A ball nut pulls a machine carriage along through this piece. Datum: the screw's axis, and the face on which the nut's flange seats.

- Nut: body 28 mm; six 5.5 mm flange holes on a 38 circle at 0, 45, 135, 180, 225 and 315 degrees; grease hole 20 to the side and 8 above the axis. It must be greased from the far side.
- Carriage: flat underside 35 above the axis, 20 thick, open to screws from above.
- The piece runs in a channel 84 wide, whose floor lies 25 below the axis.
- Buffers 18 across and 14 high stand on that floor at both ends, 32.5 to one side. The piece must strike them squarely.
- Thrust 1400 N in use, 4200 N at peak.
- Damp air, some mist.
- Needed: 80 a year.

The nut must sit square to the carriage, or the screw binds. So this is one block of C45, milled with the nut's seat, its bore and the carriage face in one set-up. Nickel plating guards it against the damp.

The block is 76 wide and reaches 22 below the axis, which leaves 4 mm to each channel wall and 3 mm to the floor. Reaching that low, it overlaps the buffers by 11 mm in height and needs no separate stop.

Two M8 threads, 50 apart, take screws from the carriage. The peak thrust acts 35 mm below that joint: 4200 x 35 / 15 / 2 = 4.9 kN on each screw, with 15 mm from the screws to the edge of the 30 mm thick block.

Against a buffer the same thrust also twists the block, since the buffer stands 32.5 to one side: 4200 x 32.5 / 50 = 2.7 kN sideways at each screw. At a friction of 0.15 that takes 18 kN of clamping force. An M8 screw gives about 12 kN in stainless A2-70 and 17 kN in class 8.8, so with either the block could slip round and bind the ball screw. The two screws must be of class 12.9, zinc-flake coated against the damp and tightened to 36 N m, which clamps with over 22 kN each.

The bore is 28.5 and the flange's holes are 5.5, so the nut can shift 0.25 mm each way and line up with the ball screw. Six M5 screws clamp it there. The carriage hides them, so they are tightened before it goes on, while the block is screwed up to a flat bar that lies across the carriage's rail blocks in its place. A 3 mm grease way runs through between two of them and ends in an M6 thread for a nipple.

CAD program (CadQuery, mm):

```python
"""Nut holder. The screw's axis is the z axis, and y points up to the carriage."""

import math
import cadquery as cq

PITCH = {3: 0.5, 4: 0.7, 5: 0.8, 6: 1, 8: 1.25, 10: 1, 12: 1.75, 16: 2, 20: 1.5}  # coarse threads, but M10 and M20 are fine
RUN_OUT = 3  # pitches of core hole under a blind thread
BLOCK_H = 30
SCREW_H = -5
NUT_PCD = 38
NUT_ANGLES = (0, 45, 135, 180, 225, 315)
HOLDER_T, HOLDER_W, HOLDER_Y, HOLDER_HOLES, HOLDER_BORE = 30, 76, (-22, BLOCK_H - SCREW_H), 50, 28.5
GREASE_PORT, GREASE_BORE = (20, 8), 3  # between two of the nut's screws


def polar(r, angle):
    return r * math.cos(math.radians(angle)), r * math.sin(math.radians(angle))


def drill(body, face, d, depth, points):
    """Blind holes along the normal of face, which points into the body."""
    return body.copyWorkplane(face).pushPoints(points).circle(d / 2).cutBlind(depth)


def tap(body, face, m, depth, points):
    """Blind threads, each with its core hole running on."""
    body = drill(body, face, m, depth, points)
    return drill(body, face, round(m - PITCH[m], 1), depth + RUN_OUT * PITCH[m], points)


bottom = cq.Workplane("XY")
back = cq.Workplane("XZ", origin=(0, HOLDER_Y[1], HOLDER_T / 2))
port = cq.Workplane(cq.Plane(origin=(*GREASE_PORT, HOLDER_T), xDir=(1, 0, 0), normal=(0, 0, -1)))

# the nut seats on z = 0, and is greased through it
holder = cq.Workplane("XY", origin=(0, HOLDER_Y[0], 0)).box(
    HOLDER_W, HOLDER_Y[1] - HOLDER_Y[0], HOLDER_T, centered=(True, False, False)
)
holder = drill(holder, bottom, HOLDER_BORE, HOLDER_T, [(0, 0)])
holder = drill(holder, bottom, GREASE_BORE, HOLDER_T, [GREASE_PORT])
holder = tap(holder, bottom, 5, 13, [polar(NUT_PCD / 2, a) for a in NUT_ANGLES])
holder = tap(holder, back, 8, 16, [(-HOLDER_HOLES / 2, 0), (HOLDER_HOLES / 2, 0)])
holder = tap(holder, port, 6, 7, [(0, 0)])

result = holder
```
